At two joints of a desktop robot arm, a visible ring fills the space between a still shell and a turning one, both 74 mm across. It turns with a metal hub. Datum: the hub's flat underside, z = 0, up towards the turning shell.

- Hub: a 43 mm neck below z = 0; M2 threads on a 47.4 mm circle at 60°, 180° and 300°.
- At one of the joints, two screw heads 5.7 mm across hang 1.65 mm below z = 0, at x = 23, y = ±11.
- The still shell ends at z = −6.8; the turning shell starts at z = +0.2.
- Still screw heads between circles of 52.2 and 62 mm reach up to z = −2.9.
- The still shell bears zero marks at +y and −y, 2 mm wide and 0.5 mm deep. The turning shell has none, so the ring must bear their mates, in line with them when the joint stands at zero.
- No load but touch. Dry rooms. 1,600 a year, one type for both joints.

Still screw heads come up to 2.9 mm below the hub, so the flat web has to lie at the very top. It is 1.8 mm thick and passes them with 1.1 mm of air. From its rim a 2 mm band hangs down to a height of 6.4 mm in all, which leaves a 0.4 mm running gap over the still shell.

The ring is moulded in PC-ABS. The band has 0.6° of draft outside and 0.8° inside, and a 1 mm round inside where it meets the web. A 43.2 mm hole centres the ring on the hub's neck, and three 2.4 mm holes take its M2 screws. Their 4 mm heads hang under the web to z = −3.4, and pass inside the still heads with 0.4 mm of air.

Two notches, 6.2 mm wide, clear the hanging screw heads. The other joint doesn't need them, but with them one mould serves both. Grooves across the band at +y and −y continue the zero marks.

The part in OpenSCAD (millimetres):

```openscad
// Shoulder ring. Here z = 0 is the band's open end, 6.4 below the hub's underside; up is as in the brief.

$fn = 192;

FRAME = 6;  // link plate
CLEAR = 2.4;  // clearance hole for M2

// J1 to J3, crossed-roller bearing 40 x 51 x 5
face = 20;
bore = 40;
ring_circle = 47.4;
web = 4.6;
edge_screws = [-11, 11];
marks = [0, 180];
inner_shoulder = bore + 3;

DRAFT = 0.6;
TAPER = tan(DRAFT);
BIG_R = 37;
RING = 7;
JOINT_GAP = 0.4;
RING_WALL = 2;
RING_WEB = 1.8;
RING_ROUND = 1;  // the round lies inside, between band and web
MARK = [2, 0.5];  // zero mark: wide, deep
eps = 0.01;

ring_spots = [for (k = [0:2]) ring_circle / 2 * [cos(180 + 120 * k), sin(180 + 120 * k)]];
edge_spots = [for (y = edge_screws) [face + FRAME / 2, y]];

module drill(spots, d, z0, z1) {
    for (p = spots)
        translate([p.x, p.y, z0])
            cylinder(d = d, h = z1 - z0);
}

// Along a tube's +y side.
module groove(r, z0, z1) {
    translate([-MARK[0] / 2, r - MARK[1], z0])
        cube([MARK[0], 2, z1 - z0]);
}

// A band, and a web at one end.
module ring_section(r) {
    wide = RING - JOINT_GAP - 0.2;
    hole = inner_shoulder / 2 + 0.1;
    lean = wide * TAPER;
    offset(r = -RING_ROUND) offset(delta = RING_ROUND)
        polygon([
            [r, 0],
            [r - lean, web + RING_WEB],
            [hole, web + RING_WEB],
            [hole, web],
            [r - RING_WALL - lean, web],
            [r - RING_WALL, 0]
        ]);
}

difference() {
    rotate_extrude() ring_section(BIG_R);

    drill(ring_spots, CLEAR, 0, RING);

    // notches for the heads of a foot's screws
    for (p = edge_spots)
        hull()
            drill([0.8 * p, p], 6.2, web - eps, web + RING_WEB + eps);

    // zero marks on both sides
    for (angle = marks)
        rotate(angle) groove(BIG_R, -MARK[0], RING);
}
```
